- Connects a leg of a motion platform to its base: the leg tilts on a level pin, and the post turns about an upright axis.
- Datum: the pin's centre.
- Pin: 20 mm, in two needle bearings 20 x 26 x 20 mm. The fork's ears are 47.1 mm apart inside, with a 38 x 1.5 mm thrust washer at each.
- Swivel bearing: 30 x 62 x 23.8 mm, top face 58 mm below, clamped by an M30 x 1.5 nut 10.9 mm thick.
- Housing: mouth 76 mm wide with its floor 48 mm below, then a 42 mm hole down to the bearing.
- Turning stop: a 6 mm dowel, 28 mm off the axis, runs in a groove 6 mm deep in that floor.
- Load: 8.0 kN along the leg, up to 33° from upright.
- Yearly need: 240.

Bending is worst where the shank enters the bearing: 8,030 × sin 33° × 58 = 254 N m. A 30 mm shank with an 18 mm bore has a modulus of 2,307 mm³, which gives 110 MPa, plus 15 MPa of compression. The shoulder there is sharp, so 7075-T6 earns its price. The bore costs only (18/30)⁴ = 13% of the modulus.

The post is turned, then milled. Its 70 mm head clears the mouth by 3 mm all round and the floor by 1 mm. Flat cheeks 36 mm apart make room for the ears, and 46 mm bosses carry the washers. These are sunk 1.15 mm, so post and washers measure 46.7 mm and keep 0.4 mm of end play.

A blind hole under the head takes the stop dowel. An undercut behind the M30 thread reaches 1 mm into the bearing, so the nut clamps the ring and not the thread's run-out.

The part in build123d (millimetres):

```python
"""Lower post."""

import math
from build123d import *

def polar(radius, degrees):
    return radius * math.cos(math.radians(degrees)), radius * math.sin(math.radians(degrees))


EDGE = 0.5  # lead-in on bores, spigots and shaft ends, and the break on edges that a hand meets
RELIEF_W = 3
RELIEF_OUTSIDE = 2.3
SMALL_DOWEL_D, SMALL_DOWEL_L = 6, 16  # m6, pressed into H7
SWIVEL_FACE = -42
SWIVEL_BEARING = (30, 62, 23.8)  # 3206: bore, outside, width
SWIVEL_BEARING_TOP = -58
SWIVEL_BEARING_Z = SWIVEL_BEARING_TOP - SWIVEL_BEARING[2]
STOP_R = 28
STOP_PIN_PROUD = 6
POST_D, CHEEK_Y, BOSS_D, BOSS_Y = 70, 18, 46, 23
POST_HEAD_Z, POST_SHOULDER_D, POST_END = -47, 39, -95
POST_BORE_D, POST_BORE_TOP = 18, -52
POST_RELIEF = (SWIVEL_BEARING[0] - RELIEF_OUTSIDE, SWIVEL_BEARING_Z + 1 - RELIEF_W, SWIVEL_BEARING_Z + 1)
POST_OUTSIDE = [(SWIVEL_BEARING[0], POST_END, SWIVEL_BEARING_TOP, 1, 0), (POST_SHOULDER_D, SWIVEL_BEARING_TOP, POST_HEAD_Z), (POST_D, POST_HEAD_Z, 0, EDGE, 0)]
NEEDLE = (20, 26, 20)  # HK2020
NEEDLE_SEAT_D = NEEDLE[1] - 0.03  # R6, which closes a drawn cup to size in light metal
THRUST_WASHER, WASHER_SINK = (22, 38, 1.5), 1.15  # EGW20, glued into the post with its lining toward the ear
WASHER_SEAT_D = THRUST_WASHER[1] + 0.2
DOWN = (Align.CENTER, Align.CENTER, Align.MAX)


def wall(steps, inside=False):
    """Corners (radius, z) of a turned wall. A step is (diameter, from, to), then its two chamfers if they differ from EDGE."""
    out, points = -1 if inside else 1, []
    for k, (d, low, high, *edges) in enumerate(steps):
        below, above = edges or (EDGE, EDGE)
        below *= k == 0 or out * (d - steps[k - 1][0]) > 0
        above *= k == len(steps) - 1 or out * (d - steps[k + 1][0]) > 0
        points += [(d / 2 - out * below, low), (d / 2, low + below), (d / 2, high - above), (d / 2 - out * above, high)]
    return points[:1] + [p for before, p in zip(points, points[1:]) if math.dist(p, before) > 1e-6]


def groove(floor_d, low, high, depth):
    """Half section of a groove; the depth runs from its floor, outward if it is positive."""
    with BuildSketch(Plane.XZ) as section:
        with Locations((floor_d / 2 + depth / 2, (low + high) / 2)):
            Rectangle(abs(depth), high - low)
    return section.sketch


def blind(d, depth):
    Cylinder(d / 2, depth, align=DOWN, mode=Mode.SUBTRACT)


def lead_in(d):
    Cone(d / 2, d / 2 + EDGE, EDGE, align=DOWN, mode=Mode.SUBTRACT)


def facing(angle, radius, z):
    """A plane that looks outward from the Z axis."""
    return Plane((*polar(radius, angle), z), x_dir=(0, 0, 1), z_dir=(*polar(1, angle), 0))


def make_upper_post():
    with BuildPart() as part:
        with BuildSketch(Plane.XZ):
            with BuildLine():
                Polyline((0, POST_D / 2), (0, POST_END), *wall(POST_OUTSIDE))
                CenterArc((0, 0), POST_D / 2, 0, 90)
            make_face()
        revolve(axis=Axis.Z)
        revolve(groove(*POST_RELIEF, 2), Axis.Z, mode=Mode.SUBTRACT)
        with Locations(Plane((0, 0, POST_END), z_dir=(0, 0, -1))):
            blind(POST_BORE_D, POST_BORE_TOP - POST_END)
            lead_in(POST_BORE_D)
        for angle in (90, 270):
            with BuildSketch(facing(angle, CHEEK_Y, 0)):
                Rectangle(-2 * SWIVEL_FACE, 2 * POST_D)
                Circle(BOSS_D / 2, mode=Mode.SUBTRACT)
            extrude(amount=POST_D / 2, mode=Mode.SUBTRACT)
            with Locations(facing(angle, POST_D / 2, 0)):
                blind(BOSS_D, POST_D / 2 - BOSS_Y)
                blind(WASHER_SEAT_D, POST_D / 2 - BOSS_Y + WASHER_SINK)
                blind(NEEDLE_SEAT_D, POST_D / 2)
            with Locations(facing(angle, BOSS_Y - WASHER_SINK, 0)):
                lead_in(NEEDLE_SEAT_D)
    return part.part


with BuildPart() as part:
    add(make_upper_post())
    with Locations(Plane((STOP_R, 0, POST_HEAD_Z), z_dir=(0, 0, -1))):
        blind(SMALL_DOWEL_D, SMALL_DOWEL_L - STOP_PIN_PROUD + EDGE)
        lead_in(SMALL_DOWEL_D)

result = part.part
```
